- Carries the rear of a 3.3 kg reactor core on a cabinet's floor plate and takes the earth wire.
- Datum: mid-width, where the core's rear clamping face (y = 0) meets plate level (z = 0). Seen from behind, x is to the right; y points toward the core.
- Core screws: M4 at x = ±58 mm, z = 21.5 mm.
- Earth strap: lies on the core side; an M4 countersunk screw clamps it through the foot at x = -30 mm, z = 21.5 mm.
- Earth wire: M4 ring terminal on a self-clinching stud, near x = 0.
- Plate bolts: M6 with 12 mm washers, at x = ±26 mm, y = -10 mm or x = ±42.5 mm, y = -25 mm.
- Coil flanges overhang above z = 37 mm.
- Load: 350 N down at the core face when a screwdriver is pushed.
- Lift: a hand pushes the upper yoke with 150 N toward +y at z = 127.5 mm. The reactor then tips about y = 33.6 mm, where the front foot's sole meets the plate.
- Dry air, 50 °C; 10,000 a year.

An angle stamped from 2 mm DC01 and plated joins the vertical core face to the plate in one piece. It is 126 mm long, and the inner bend radius is 1.6 mm.

- **Sole:** it reaches 34.5 mm, past the washers of the outer bolts at 31 mm. Open slots 8 mm wide take the inner bolts, and a further pair stands at x = ±13 mm. Branched slots 9 mm wide take the outer bolts.
- **Strength:** the load acts only 3.6 mm from where the sole meets the plate: 350 x 3.6 / 84 mm³ = 15 MPa. The lift is harder on it. The outer bolts hold 150 x 127.5 / 58.6 = 326 N, or 163 N each. A second branch at y = -10 mm, which none of these bolts would use, would leave each outer bolt a strip only 7.5 mm wide, 9 mm from the washer's edge: 163 x 9 / 5 mm³ = 293 MPa. DC01 can yield at 140 MPa and does so by 280 MPa, so the sole would bend there. Each slot at x = ±52.5 mm therefore has the outer branch alone and ends at it, at y = -20.5 mm. The strip is 33 mm wide, from the inner bolt's slot to the end of the sole. Even level with the end of that slot, 13.5 mm from the washer's edge, it bears only 163 x 13.5 / 22 mm³ = 100 MPa.
- **Wall:** 27 mm high, below the flanges. The earth screw is countersunk, so its head leaves room for a tool on the bolt below.
- **Stud hole:** 4 mm, at x = 0, z = 18 mm, over the part of the sole without slots.

The part in CadQuery (millimetres):

```python
"""Rear foot."""

import cadquery as cq

YOKE = 28
CORE_Z = 7.5  # air under the lower yoke
BOLT_X = 58
BOLT_HOLE = 4.5
SHEET, BEND_R = 2, 1.6
FOOT_L, FOOT_H, FOOT_REACH, TONGUE_R = 126, 27, 34.5, 1
SLOT_XS, SLOT_W, SLOT_END = (13, 26), 8, 5.5  # for M6 or 1/4 inch bolts
ENTRY_X, BRANCH_W, BRANCH_TIP, BRANCH_END = 52.5, 9, 37.5, 20.5  # the same bolts at wider centres
BOLT_D = 4
STUD_Z = 18
STRAP_X = 30
STRAP_HOLE = 5
FLUSH_HEAD_D = 7.5
BOLT_XS = (-BOLT_X, BOLT_X)
LOW_Z = CORE_Z + YOKE / 2


def foot_slots():
    """The open mounting slots of both sides of the sole, run on past its edge."""
    past = FOOT_REACH + BRANCH_W
    r = BRANCH_W / 2
    left, right = ENTRY_X - r, ENTRY_X + r
    tip_x = BRANCH_TIP + r
    y0 = -BRANCH_END  # the entry ends at its branch: the sole stays whole from there to the wall, to bear a lift
    entry = (
        cq.Workplane("XY")
        .moveTo(ENTRY_X, y0)
        .lineTo(tip_x, y0)
        .threePointArc((BRANCH_TIP, y0 - r), (tip_x, y0 - BRANCH_W))
        .lineTo(left, y0 - BRANCH_W)
        .lineTo(left, -past)
        .lineTo(right, -past)
        .lineTo(right, y0 - r)
        .tangentArcPoint((ENTRY_X, y0), relative=False)
        .close()
        .extrude(SHEET)
        .edges("|Z")
        .filter(lambda e: abs(e.Center().x - left) < 1e-4 and e.Center().y > -FOOT_REACH)
        .fillet(TONGUE_R)
    )
    slots = (
        cq.Workplane("XY")
        .pushPoints([(x, -(SLOT_END + past) / 2) for x in SLOT_XS])
        .slot2D(past - SLOT_END, SLOT_W, 90)
        .extrude(SHEET)
        .union(entry)
    )
    return slots.union(slots.mirror("YZ"))


def plain_foot():
    return (
        cq.Workplane("YZ")
        .polyline([(0, 0), (0, FOOT_H), (-SHEET, FOOT_H), (-SHEET, SHEET), (-FOOT_REACH, SHEET), (-FOOT_REACH, 0)])
        .close()
        .extrude(FOOT_L / 2, both=True)
        .edges(cq.selectors.NearestToPointSelector((0, 0, 0)))
        .fillet(BEND_R + SHEET)
        .edges(cq.selectors.NearestToPointSelector((0, -SHEET, SHEET)))
        .fillet(BEND_R)
        .cut(foot_slots())
        .copyWorkplane(cq.Workplane("XZ", origin=(0, -SHEET, 0)))
        .pushPoints([(x, LOW_Z) for x in BOLT_XS])
        .hole(BOLT_HOLE, SHEET)
    )


plain = plain_foot()
result = (
    plain.copyWorkplane(cq.Workplane("XZ", origin=(0, -SHEET, 0)))
    .pushPoints([(0, STUD_Z)])
    .hole(BOLT_D, SHEET)  # for the earth stud
    .copyWorkplane(cq.Workplane("XZ", origin=(0, -SHEET, 0)))
    .pushPoints([(-STRAP_X, LOW_Z)])
    .cskHole(STRAP_HOLE, FLUSH_HEAD_D, 90, SHEET)  # a flush head leaves the slots under it free
)
```
